The folding mast of a pallet wrapper needs something firm to lean on when it stands upright between two welded steel cheeks, whose inner faces are 195.9 mm apart. Taking the floor and the mast's front face as datum, the mast is 180 wide and swings on a pin 525 up and 40 ahead, its foot moving rearward as it folds; two M8 screws pass through to threads in the mast at 355 up and 42 to each side of the middle, and the space ahead of the mast is free from 300 to 390 up. Weight and film pull press the mast forward with up to 2.5 kN, or pull it away with 0.3 kN, indoors, on 500 machines a year.

The mast leaves rearward when it folds, so a plain bar across its front is enough: nothing has to hook or latch. I laser-cut it from 9.53 mm S235 plate and weld its ends to the cheeks.

It fills the 195.9 mm between them and is 44 high, centred on the screws, from 333 to 377. Taken as a simple beam under an even 2.5 kN, it is most stressed at the screw holes, where 34 mm of height is left: about 50 N m on a section modulus of 515 mm³ is 97 MPa. The welded ends and the mast's stiff sides make the true figure lower. In 4.76 mm plate the same sum gives nearly 390 MPa, well past yield.

The two holes are 10 mm for M8 screws, so the screws still find the mast's threads after welding. They only draw the mast tight and take the 0.3 kN; the forward load goes face to face.

The part in CadQuery (millimetres):

```python
"""Mast seat. The upright mast leans on it by its own weight, and two screws draw it tight."""

import cadquery as cq


def grid(us, vs):
    return [(u, v) for u in us for v in vs]


T8 = 7.94
T10 = 9.53
MAST_HALF = 90
CHEEK_IN = MAST_HALF + T8  # room for the lift's bearings to swing past
SEAT_Z = 355
SEAT_H = 44
HINGE_YS = (-42, 42)
LOCK_SCREWS = grid(HINGE_YS, [SEAT_Z])

result = (
    cq.Workplane("YZ")
    .pushPoints([(0, SEAT_Z)])
    .rect(2 * CHEEK_IN, SEAT_H)
    .pushPoints(LOCK_SCREWS)
    .circle(10 / 2)
    .extrude(-T10)
)
```
